Design the piece that joins a centrifuge rotor's yoke to the motor shaft. Take z = 0 at the top face of the code ring beneath it.

The shaft has a 40-degree cone, 24 mm across at z = -2.5, and an M8 end with its tip at z = 31.6. A captive nut with a 15 × 2 mm flange pulls the rotor down through a 15 × 1.6 mm thrust washer. It needs 8 mm of thread when tight, and must be free to rise 8 mm first.

The yoke's underside is at z = 30. It has a register 17.5 mm across and 4.5 mm deep, which also stops the nut, and four holes for M3×25 screws at 11.5 mm radius that reach z = 23.8.

The code ring is 67 mm across and 3 mm thick, with a 30 mm bore. Its three M3 screws, at 28 mm radius and 120 degrees apart, reach z = 5.5.

Nut torque is 5 N m and drive torque 1 N m. The rotor must lift off without a puller and bear steam at 121 °C. Yearly need: 600.

Everything that matters here is round and on one axis, so the hub is turned from 7075-T6 bar, then drilled, tapped and anodised with the spigot masked.

The cone narrows to a 9 mm hole with no ledge, so the shaft's M8 end finds its way in. Eight millimetres of thread below the tip, less the washer, puts the chamber floor at z = 22. The chamber is 15.5 mm across and 12 mm deep, and the nut can rise 8.9 mm under the yoke.

The column is 32 mm across. That leaves 2.2 mm between the M3 threads and the chamber, and 3 mm outside them. The spigot is 4 mm high, so it does not bottom in the register. Its 1 mm wall only locates, since the nut's pull stays in the hub.

Below, a 2.5 mm boss centres the code ring. The foot is 4.5 mm thick at its rim and rises toward the column, giving about 6 mm of metal at the ring's screws.

The part in CadQuery (millimetres):

```python
"""Hub."""

from math import cos, radians, sin, tan
import cadquery as cq

PLACES = (0, 90, 180, 270)
EDGE, FINE_EDGE = 0.5, 0.3  # chamfers
M3 = 3
M3_CORE = 2.5
REGISTER_D = 17.5
HUB_SCREW_R = 11.5
FOOT_D, RIM_H, FOOT_H = 67, 4.5, 10
HUB_D, HUB_H, HUB_FILLET = 32, 30, 1.5
SPIGOT_D, SPIGOT_H = REGISTER_D - 0.01, 4
CHAMBER_D, CHAMBER_H = 15.5, 12  # from the spigot's top: the rotor nut's flange floats in it
CONE_D, CONE_ANGLE = 24, 40  # seat for the maker's own motor shaft, too steep to lock
STUD_HOLE_D = 9  # the cone runs into it, and so leads the shaft's M8 end in
CONE_L = (CONE_D - STUD_HOLE_D) / 2 / tan(radians(CONE_ANGLE / 2))
HUB_TAP_L, HUB_DRILL_L = 9, 11
CODE_BORE = 30  # H7
BOSS_D, BOSS_H = CODE_BORE - 0.04, 2.5  # register under the hub's foot
CODE_SCREW_R = 28
CODE_SCREW_ANGLES = (15, 135, 255)


def polar(r, angle):
    return r * cos(radians(angle)), r * sin(radians(angle))


def corner(r, z):
    return cq.selectors.NearestToPointSelector((r, z, 0))


HUB_SCREWS = [polar(HUB_SCREW_R, a + 45) for a in PLACES]
CODE_SCREWS = [polar(CODE_SCREW_R, a) for a in CODE_SCREW_ANGLES]

top = HUB_H + SPIGOT_H
points = [
    (CONE_D / 2, -BOSS_H), (BOSS_D / 2, -BOSS_H), (BOSS_D / 2, 0), (FOOT_D / 2, 0), (FOOT_D / 2, RIM_H),
    (HUB_D / 2, FOOT_H), (HUB_D / 2, HUB_H), (SPIGOT_D / 2, HUB_H), (SPIGOT_D / 2, top), (CHAMBER_D / 2, top),
    (CHAMBER_D / 2, top - CHAMBER_H), (STUD_HOLE_D / 2, top - CHAMBER_H), (STUD_HOLE_D / 2, CONE_L - BOSS_H),
]
section = cq.Sketch().polygon(points + points[:1])
section = section.reset().vertices(corner(HUB_D / 2, FOOT_H)).fillet(HUB_FILLET)
for r, z in ((CONE_D / 2, -BOSS_H), (BOSS_D / 2, -BOSS_H), (FOOT_D / 2, 0), (FOOT_D / 2, RIM_H), (HUB_D / 2, HUB_H)):
    section = section.reset().vertices(corner(r, z)).chamfer(EDGE)
section = section.reset().vertices(corner(SPIGOT_D / 2, top)).chamfer(FINE_EDGE).reset()

hub = cq.Workplane("XZ").placeSketch(section).revolve(360, (0, 0, 0), (0, 1, 0))

screw_face = cq.Workplane("XY", origin=(0, 0, HUB_H)).pushPoints(HUB_SCREWS)
hub = hub.cut(screw_face.circle(M3 / 2).extrude(-HUB_TAP_L))
screw_face = cq.Workplane("XY", origin=(0, 0, HUB_H)).pushPoints(HUB_SCREWS)
hub = hub.cut(screw_face.circle(M3_CORE / 2).extrude(-HUB_DRILL_L))
hub = hub.cut(cq.Workplane("XY").pushPoints(CODE_SCREWS).circle(M3 / 2).extrude(FOOT_H))

result = hub
```
